Sixteen nozzles round a gas turbine's combustor share one fuel supply. Design the pipe that distributes it. Angles run from the top over the near side, seen about the engine's axis.

- Flow 290 kg/h of kerosene at up to 40 bar.
- Sixteen feed stubs, 4 mm in outside diameter, end 1 mm outside a circle of 153 mm radius, 3 mm ahead of the combustor's front joint. The first is at 24.9°, the rest follow every 22.5°. Each comes in parallel to the radius that lies 13.6° before it.
- The supply union sits on the outside at 232°; its bore is 3.8 mm.
- Two clips at 101.25° and 258.75° hold a tube of 8 mm endwise and leave it free radially.
- Any open end is closed by a cap made to suit.
- The joint's flanges, 294 mm across, grow with heat and must not touch it.
- Quantity: 24 a year.

One length of 8 mm tube in 316 stainless, rolled to a hoop, reaches all sixteen stubs without a joint between them. The steel stands kerosene and takes the brazing of stubs, union and caps.

The hoop is open over 12°, centred at 351°. That is midway between two stubs, so each end keeps about 12 mm of tube beyond its last hole. Chips from drilling can be flushed out before the caps go on.

Pressure doesn't set the wall: 4 MPa × 2 / 2 gives a mean of only 4 MPa. I take 2 mm so that the 4.1 mm stub holes have some depth for the braze. The bore left is 4 mm. The longer arm feeds eleven nozzles, about 250 l/h through 12.6 mm², or 5.5 m/s.

On its 153 mm radius the hoop's inner side stands 2 mm clear of the flanges.

CAD program (build123d, mm):

```python
"""Fuel manifold. A hoop of tube, open at the top and fed from below.

X runs aft along the engine's axis from the hoop's own plane, 3 mm ahead of the combustor's front joint.
Z points up, and the near side is toward -Y.
"""

from math import asin, cos
from typing import NamedTuple
from build123d import *

NOZZLES = 16
NOZZLE_X = 192
NOZZLE_SEAT_R = 138.5
NOZZLE_CLOCKS = [(k + 0.5) * 360 / NOZZLES for k in range(NOZZLES)]
MANIFOLD_X, MANIFOLD_R, MANIFOLD_D, MANIFOLD_GAP, STUB_D = 207, 153, 8, 12, 4
INLET_CLOCK = 232
GAP_CLOCK = -9
UP = (Align.CENTER, Align.CENTER, Align.MIN)
DOWN = (Align.CENTER, Align.CENTER, Align.MAX)
NEAR = -1


def radial(x, r, clock):
    """A place whose Z points away from the shaft."""
    return Rot(clock, 0, 0) * Pos(x, 0, r)


def lateral(x, y, z, side):
    """A place whose Z points to that side."""
    return Pos(x, y, z) * Rot(-90 * side, 0, 0)


class Holes(NamedTuple):
    """Like holes that run against the Z of their places; a spot face clears what stands above them."""
    places: list
    d: float
    depth: float
    kind: str = "drill"  # or ream, bore, tap, spot
    pitch: float = 0
    sink: float = 0  # diameter of a countersink

    @property
    def core_depth(self):
        return self.depth + 2 * self.pitch


def cut_holes(table):
    bores = []
    for holes in table:
        with BuildPart(mode=Mode.PRIVATE) as hole:
            Cylinder(holes.d / 2, holes.depth, align=UP if holes.kind == "spot" else DOWN)
            if holes.kind == "tap":
                Cylinder((holes.d - holes.pitch) / 2, holes.core_depth, align=DOWN)
            if holes.sink:
                Cone(0, holes.sink / 2, holes.sink / 2, align=DOWN)
        bores += [place * hole.solid() for place in holes.places]
    add(bores, mode=Mode.SUBTRACT)


NOZZLE_SEATS = [radial(NOZZLE_X, NOZZLE_SEAT_R, a) for a in NOZZLE_CLOCKS]
STUB_SPAN = 36
STUB_FOOT = Vector(MANIFOLD_X - NOZZLE_X, -STUB_SPAN, MANIFOLD_R * cos(asin(STUB_SPAN / MANIFOLD_R)) - NOZZLE_SEAT_R)
MANIFOLD_INLET, MANIFOLD_WALL = radial(0, MANIFOLD_R, INLET_CLOCK), 2
INLET_BORE = 3.8
MANIFOLD_HOLES = [Holes([Pos(-MANIFOLD_X, 0, 0) * seat * Pos(STUB_FOOT + (0, 0, 5)) for seat in NOZZLE_SEATS], STUB_D + 0.1, 4.2),
                  Holes([MANIFOLD_INLET * Pos(0, 0, MANIFOLD_D / 2)], INLET_BORE, 3.5)]


def manifold_end(side):
    return radial(0, MANIFOLD_R, GAP_CLOCK - side * MANIFOLD_GAP / 2) * lateral(0, 0, 0, -side)


with BuildPart() as manifold:
    with BuildSketch(Plane(manifold_end(NEAR) * Rot(0, 0, -90))):
        Circle(MANIFOLD_D / 2)
        Circle(MANIFOLD_D / 2 - MANIFOLD_WALL, mode=Mode.SUBTRACT)
    revolve(axis=Axis.X, revolution_arc=360 - MANIFOLD_GAP)
    cut_holes(MANIFOLD_HOLES)

result = manifold.part
```
